Please design the pin on which the front caster of a small floor robot swivels. Heights are in mm from the roof of the caster's well, on the swivel axis. A plastic bush in that roof has a 4.12 bore. Its lower face is at −1 and its top at +9, flush with a boss whose own hole is 7 across. The caster's plastic body hangs below, its top at −1.2, with a 3.94 blind hole down to −8.2. The pin goes in from above, must stay fast in the body, and must carry the caster when the robot is lifted. A steel plate lies above at +11.5. The floor pushes up with about 5 N, 7.5 off the axis. Damp floors; 50,000 a year.

A headed pin does this, and at 50,000 a year cold heading makes it from wire with almost no waste. The shank is 4 mm: 0.12 mm of play in the bush and 0.06 mm of press in the body, where a knurl from 11 to 16 mm below the head adds grip. A plain shank would have only that 0.06 mm to stay fast by; the knurl's 20 crests, rolled along the shank after heading, raise the press to 0.14 mm. They measure 4.08 mm across and may not be higher: they have to pass the 4.12 mm bush on their way in. The bending moment is 5 × 7.5 = 38 N mm, which gives 6 MPa in a 4 mm round, so soft C10C steel is ample. Bare, it would rust on damp floors and bind in the bush, so it is plated with nickel; all diameters hold over the plating.

The shank is 16.5 mm long. With the head 0.2 mm above the bush, it sits 6.1 mm deep in the body and stays clear of the hole's end. The head is 8.4 mm across, so it cannot pass the boss's 7 mm hole, and 1.3 mm thick, which leaves 1 mm under the steel plate. A 0.3 mm chamfer at the tip starts it in the hole.

The model, in build123d:

```python
"""Caster stem. Its z = 0 is the underside of the head, 9.2 above the roof of the caster's well."""

from math import radians, sin, tan
from build123d import *

DRAFT = 0.7


def outline(*corners):
    """A sketch through corners (x, y) or (x, y, radius)."""
    points, runs = [Vector(*c[:2]) for c in corners], []
    for k, c in enumerate(corners):
        p, a, b = points[k], (points[k - 1] - points[k]).normalized(), (points[(k + 1) % len(points)] - points[k]).normalized()
        if len(c) > 2 and c[2]:
            half = radians(a.get_angle(b)) / 2
            runs.append([p + a * (c[2] / tan(half)), p + (a + b).normalized() * (c[2] / sin(half) - c[2]), p + b * (c[2] / tan(half))])
        else:
            runs.append([p])
    edges = []
    for run, following in zip(runs, runs[1:] + runs[:1]):
        edges += [Edge.make_three_point_arc(*run)] if len(run) == 3 else []
        edges += [Edge.make_line(run[-1], following[0])] if (run[-1] - following[0]).length > 1e-6 else []
    face = Face(Wire(edges))
    return face if face.normal_at().Z > 0 else -face


def rect(x0, x1, y0, y1, r=0):
    x0, x1 = sorted((x0, x1))
    return outline((x0, y0, r), (x1, y0, r), (x1, y1, r), (x0, y1, r))


def around(at, w, h, r=0):
    return rect(at[0] - w / 2, at[0] + w / 2, at[1] - h / 2, at[1] + h / 2, r)


def disc(at, r):
    return Face(Wire.make_circle(r, Plane((*at, 0))))


def prism(sketch, z0, z1, draft=DRAFT):
    """The sketch, true at z0, extruded to z1; it narrows on the way by the draft."""
    solid = Solid.extrude(sketch.face().moved(Location((0, 0, z0))), (0, 0, z1 - z0))
    if not draft:
        return solid
    sides = [f for f in solid.faces() if abs(f.normal_at().Z) < 0.5]
    return solid.draft(sides, Plane((0, 0, z0), z_dir=(0, 0, z1 - z0)), draft)


def slab(sketch, z0, z1):
    return prism(sketch, z0, z1, 0)


def turned(profile, at=(0, 0), start=90, sweep=360):
    """A profile of corners (r, z) or (r, z, radius), revolved about the upright axis through `at`."""
    solid = Solid.revolve(outline(*profile).moved(Plane.XZ.location), sweep, Axis.Z)
    return solid.moved(Location((*at, 0), (0, 0, start)))


STEM = dict(d=4, length=16.5, head=(8.4, 1.3), square=0, knurl=(-16, -11))
KNURL_D = 4.08  # over the crests, at most: they pass the bush's bore of 4.12 on the way in
SQUARE_AF = 3.6
JOURNAL = 4.98


def headed_profile(d, length, head, square, knurl):
    """A headed pin with its shank toward -z; the knurl, where a piece is pressed on, is added to it."""
    return [(0, -length), (d / 2 - 0.3, -length), (d / 2, 0.3 - length), (d / 2, 0), (head[0] / 2, 0), (head[0] / 2, head[1] - 0.3), (head[0] / 2 - 0.3, head[1]), (0, head[1])]


def journal(sizes):
    """The ground stretch of a pin with a square end, from the tip to the knurl; the caster stem has none."""
    return -sizes["length"], sizes["knurl"][0] - 0.5


sizes = STEM

with BuildPart() as pin:
    add(turned(headed_profile(**sizes)))
    star = [(r * sin(radians(9 * k + 90)), r * sin(radians(9 * k))) for k, r in enumerate(20 * (sizes["d"] / 2 - 0.06, KNURL_D / 2))]
    add(slab(outline(*star), *sizes["knurl"]))  # only its 20 points stand out of the shank, as the knurl's crests
    if sizes["square"]:
        add(slab(around((0, 0), 9, 9) - around((0, 0), SQUARE_AF, SQUARE_AF), -sizes["length"], sizes["square"] - sizes["length"]), mode=Mode.SUBTRACT)
        add(slab(disc((0, 0), 4) - disc((0, 0), JOURNAL / 2), *journal(sizes)), mode=Mode.SUBTRACT)

result = pin.part
```
